Where a cast bracket meets the end of a ceiling-hung X-ray arc, a deep notch stays open above the patient. It collects dust and could catch a sleeve. Close it with one part. Origin at the arc's centre, x along the beam toward the detector; angles are from x.

- Arc: 160 mm wide, inner face R1275, its edges rounded by 14 mm. Its end plane lies at −14°, and the arc goes on toward 0°.
- Bracket: a machined land continues the end plane inward to R1170. From there an unmachined step, up to y = −276, leads to a flat back at x = 1126, which rises to y = −216.
- Bracket and arc don't move against each other.
- No load but a hand; daily disinfectant; flame retardant.
- Needed: 150 a year.

The notch has walls on three sides, so the part needs only a sloping face and two cheeks. The face runs from y = −216, flush with the top of the bracket's back, to the arc's inner face at about −7.5°, 145 mm long. The cheeks fill the corner below it. Their edges follow the arc at R1274.9 and the machined land, where they are bonded, and step back from the unmachined casting, which varies.

The face has to start that low: from 10 mm higher, a slit of 7 mm would stay open between its lower edge and the top of the bracket's back, across the whole width. The cheeks' corner on the land lies at R1180, which clears the edge of the raw step, at R1170, by almost 3 mm. With the corner at R1174 they would clear it by less than 0.5 mm, while such a casting varies by 1 mm or more. The joint that remains along the raw casting, up to 10 mm wide, is filled with silicone over a foam cord.

The cheeks stand up to 140 mm apart, within the arc's 160. The rounding of the arc's edges has just begun there, so the bond widens from 0.1 to as much as 0.6 mm and takes a gap-filling adhesive. They lean by 1°, so the shell leaves a plain mould square to its face. The wall is 3 mm throughout, and the outer edges have a 7 mm radius for wiping.

ABS V0 meets the flame requirement and is injection moulded. For 150 a year a mould is dear, but a shell formed from sheet would need these curved edges trimmed one by one.

The model, in CadQuery:

```python
"""Bracket fairing. Its origin is on the lower edge of the sloping face, at (1128, -216) from the arc's centre; x points square out of the face, at 110 degrees to the beam."""

import math
import cadquery as cq


def polar(r, angle):
    return (r * math.cos(math.radians(angle)), r * math.sin(math.radians(angle)))


MOULD_WALL, MOULD_DRAFT, MOULD_EDGE = 3, 1, 7  # moulded shells
BOND = 0.1
ARC_R = 1325
ARC_SPAN = (-14, 134)
ARC_DEPTH = 100


def mould_body(base, half, inset=0):
    """The outside of a moulded shell, or with inset its inside. It is drawn along x, and is 2 x half wide at its base."""
    top = -inset
    z_base = half - inset
    z_top = z_base - (top - base) * math.tan(math.radians(MOULD_DRAFT))
    return (
        cq.Workplane("XZ")
        .polyline([(base, -z_base), (top, -z_top), (top, z_top), (base, z_base)])
        .close()
        .extrude(200, both=True)
        .faces(">X")
        .edges("|Y")
        .fillet(MOULD_EDGE - inset)
    )


def moulded(base, half, room):
    """A shell of even wall, as far as it lies in the room."""
    return mould_body(base, half).cut(mould_body(base, half, MOULD_WALL)).intersect(room)


INSIDE_R = ARC_R - ARC_DEPTH / 2 - BOND
HALF = 70

# The corner at 1180 keeps the cheeks clear of the bracket's raw step, which begins at 1170
room = (
    cq.Workplane("XY")
    .moveTo(1128, -268)
    .lineTo(*polar(1180, ARC_SPAN[0]))
    .lineTo(*polar(INSIDE_R, ARC_SPAN[0]))
    .threePointArc(polar(INSIDE_R, (ARC_SPAN[0] - 4) / 2), polar(INSIDE_R, -4))
    .lineTo(1128, -120)
    .close()
    .extrude(HALF + 1, both=True)
    .translate((-1128, 216, 0))  # flush with the top of the bracket's back
    .rotate((0, 0, 0), (0, 0, 1), -110)
)

result = moulded(-150, HALF, room)
```
